- Moves one jaw of a gripper from a central pinion that two more racks share, 120 degrees apart.
- Datum: the point where the pinion touches the pitch line, jaw open; x outward, y toward the pinion, z = 0 at the lower end of the pinion's teeth.
- Pinion: module 0.5, 30 teeth, 20 degrees, 4 mm face. The head carrying the racks is lowered over it, so the teeth meet end-on.
- Travel: 10 mm inward.
- Jaw leg above: foot at z = 4.5, from x = 24 to 33, with a 90 degree vee along x, 5.6 mm wide, centred on y = 2.75. An M2.5 screw comes down at x = 28.5.
- Room outside the vee: z = -0.5 to 4.5; round wall 33.5 mm from the pinion's axis.
- Tooth force: 10 N in use, 77 N if the jaw is blocked. Greased once.
- 9,000 a year.

Small teeth that are greased only once need a hard surface, and the threaded end a tough one. I mill the blank from 16MnCr5, cut the teeth, case harden only these, and grind the underside and the tenon.

Eleven tooth gaps run from x = -1.6 to 14.1, beyond both ends of the 10 mm of contact. The back lies 3.5 mm behind the pitch line, which leaves 2.9 mm of steel under the roots.

A tenon 7 mm long with 45 degree flanks sits in the leg's vee. It keeps 0.5 mm between the flat faces, so only the flanks bear and the screw leaves no side play. The M2.5 thread runs through tenon and rack, 5.5 mm.

The lower tooth ends are pointed to enter the pinion. The outer back corner would reach 33.8 mm from the axis and strike the wall, so it is bevelled by 3 mm.

CAD program (build123d, mm):

```python
"""Rack. ."""

import math
from build123d import *

RAIL_SIDE = 8
CARRIAGE_OUT = 22  # jaws open
CARRIAGE_W = 17
JAW_OUTER = 11
LEG_L, LEG_W, LEG_GAP = 9, 7.5, 0.5
LEG_SCREW = 2.5
VEE_L, VEE_W, VEE_H = 7, 5.6, 1  # 90 degree vee along the travel: the screw draws the rack's tenon into it without play
MODULE, PINION_TEETH, PRESSURE_ANGLE, BACKLASH = 0.5, 30, 20, 0.05  # backlash on each of the two
RACK_FACE, RACK_DEPTH, RACK_GAPS, RACK_FLOAT, RACK_BEVEL, RACK_HEEL, RACK_BLEND = 4, 4, 11, 0.5, 2, 3, 2.2
POINT_W = 1.25  # the gaps open to this width where the teeth enter each other
PITCH_R = MODULE * PINION_TEETH / 2
TOOTH_PITCH = math.pi * MODULE
LEG_AT = (JAW_OUTER - LEG_L / 2, -(CARRIAGE_W + LEG_W) / 2 - LEG_GAP)
LEG_OUT, LEG_SIDE = CARRIAGE_OUT + LEG_AT[0], RAIL_SIDE + LEG_AT[1]
TENON_AT, TENON_H = (LEG_OUT, LEG_SIDE + PITCH_R), RACK_FLOAT + VEE_H
RACK_GAP_PLACES = [((k - 1) * TOOTH_PITCH, 0) for k in range(RACK_GAPS)]
DOWN = (Align.CENTER, Align.CENTER, Align.MAX)


def pointing():
    """The room of a 90 degree notch that opens one tooth gap at z = 0: it goes down from there, +x toward the tips, the pitch line on x = 0."""
    half = POINT_W / 2
    with BuildPart(mode=Mode.PRIVATE) as room:
        with BuildSketch(Plane.YZ.offset(-MODULE)):
            Polygon((-half, 0), (0, -half), (half, 0), align=None)
        extrude(amount=3 * MODULE)
        with Locations((-MODULE, 0)):
            Cone(0, half, half, align=DOWN)
    return room.part


def rack_plan():
    """The rack before its teeth are cut: x along the jaw's travel, the pitch line on y = 0."""
    start, end, back, ear = -TOOTH_PITCH, LEG_OUT + VEE_L / 2, MODULE - RACK_DEPTH, TENON_AT[1] + VEE_W / 2
    root = (end - VEE_L, MODULE)
    with BuildSketch(mode=Mode.PRIVATE) as plan:
        Polygon((start, MODULE), (start, back), (end, back), (end, ear), (root[0], ear), root, align=None)
        chamfer(plan.vertices().sort_by_distance((start, back))[0], RACK_BEVEL)
        chamfer(plan.vertices().sort_by_distance((end, back))[0], RACK_HEEL)
        fillet(plan.vertices().sort_by_distance(root)[0], RACK_BLEND)
    return plan.sketch


def tenon_plan():
    with BuildSketch(mode=Mode.PRIVATE) as plan:
        with Locations(TENON_AT):
            Rectangle(VEE_L, VEE_W)
    return plan.sketch


slope = math.tan(math.radians(PRESSURE_ANGLE))
half = lambda y: (TOOTH_PITCH / 2 + BACKLASH) / 2 + y * slope
root, tip = -1.25 * MODULE, MODULE
with BuildPart() as rack:
    extrude(rack_plan(), amount=RACK_FACE)
    extrude(Pos(0, 0, RACK_FACE) * tenon_plan(), amount=TENON_H)
    chamfer(rack.edges().group_by(Axis.Z)[-1].filter_by(Axis.X), VEE_H)
    with Locations((*TENON_AT, RACK_FACE + TENON_H)):
        Hole(LEG_SCREW / 2)
    with BuildSketch():
        with Locations(RACK_GAP_PLACES):
            Polygon((-half(root), root), (half(root), root), (half(tip), tip), (-half(tip), tip), align=None)
    extrude(amount=RACK_FACE, mode=Mode.SUBTRACT)
    # the lower ends of the teeth are pointed to enter the pinion
    with Locations(RACK_GAP_PLACES):
        add(Rot(180, 0, -90) * pointing(), mode=Mode.SUBTRACT)

result = rack.part
```
